Design the hand lever, with its cam, for a quick punch clamp; the shop makes 2,000 a year. All distances are from its pivot pin. The pin runs in a bush of 8 mm outer diameter and 10 mm length, pressed into the lever. The lever works in a slot 10.5 mm high that ends 23.5 mm to each side, in a plate whose front face is 9 mm out. Opposite, a sprung pusher with a flat face rests 8.2 mm away. Shutting must drive it 0.5 mm back, against 2.8 kN, and stay shut; at worst the force is 3.8 kN. Opening through 100° must leave it about 0.8 mm clear. Both ends of the swing stop on the plate's face. A bought grip for 10 x 10 mm bar, 56.5 mm deep, goes on the arm. Shut, the lever may reach 110 mm sideways and 35 mm out.

The cam's radius and throw add up to the shut distance: 7.5 + 1.2 = 8.7 mm, which is 0.5 mm beyond the pusher's rest. Turned through 100° the cam reaches only 7.4 mm, and the pusher is clear. It stops 6° past dead centre, so the spring force presses the lever shut.

Two flats act as stops. The heel bears out to 31 mm from the pin and the toe to 28 mm, both past the slot's end at 23.5 mm and onto solid plate.

One thickness of 10 mm suits bush, slot and grip, so the outline is laser-cut from 42CrMo4 plate. The cam is then milled, with a 4 mm hole in the arm to screw the blank down; the grip covers it later. Hardening resists wear on the cam, and the bore is ground afterwards. The arm ends 96.5 mm from the pin.

The model, in build123d:

```python
"""Lever."""

from math import cos, radians, sin
from build123d import *

CLAMP_OUT = 31
PIN_Y = 22
LEVER_T, LEVER_BORE = 10, 8  # bushed
CAM_R, CAM_THROW, PAST_CENTRE, SWING = 7.5, 1.2, 6, 100
CAM_CENTRE = CAM_THROW * sin(radians(PAST_CENTRE)), -CAM_THROW * cos(radians(PAST_CENTRE))
ARM_ANGLE, ARM_OFFSET, ARM_W, ARM_L = 2, 16, 10, 96.5
HEEL_X, TOE_X = (12, 32), (17, 30)  # flats that land on the clamp plate, shut and open
FLANK_ANGLE, FLANK_L, KNEE_R, LEVER_R = 25, 13, 6, 2
HOLDING_AT, HOLDING_D = 80, 4  # screws the lever down while its cam is milled


def corner(sketch, *point):
    return sketch.vertices().sort_by_distance(point)[0]


def on_arm(along, across):
    """A point of the lever's arm, measured along it from the pin and across it from its middle."""
    return Vector(-along, ARM_OFFSET + across).rotate(Axis.Z, -ARM_ANGLE)


def lever_outline():
    land = CLAMP_OUT - PIN_Y
    rim = Vector(CAM_R, 0).rotate(Axis.Z, FLANK_ANGLE)
    flank, neck = Vector(CAM_CENTRE) + rim, Vector(CAM_CENTRE) - rim
    knee = flank + Vector(0, FLANK_L).rotate(Axis.Z, FLANK_ANGLE)
    toe = [Vector(x, land).rotate(Axis.Z, SWING) for x in TOE_X]
    root = HEEL_X[1] + 2 * LEVER_R
    arm = [on_arm(root, ARM_W / 2), on_arm(ARM_L, ARM_W / 2), on_arm(ARM_L, -ARM_W / 2), on_arm(root, -ARM_W / 2)]
    heel = [Vector(-x, land) for x in HEEL_X[::-1]]
    with BuildSketch() as outline:
        with BuildLine():
            Polyline(flank, knee, *toe, *arm, *heel, neck)
            ThreePointArc(neck, Vector(CAM_CENTRE) + Vector(0, -CAM_R), flank)
        make_face()
        fillet(corner(outline, *knee), KNEE_R)
        fillet([corner(outline, *p) for p in toe + arm + heel], LEVER_R)
    return outline.sketch


outline = lever_outline()
with BuildPart() as lever:
    extrude(outline, amount=LEVER_T / 2, both=True)
    Hole(LEVER_BORE / 2)
    with Locations(on_arm(HOLDING_AT, 0)):
        Hole(HOLDING_D / 2)

result = lever.part
```
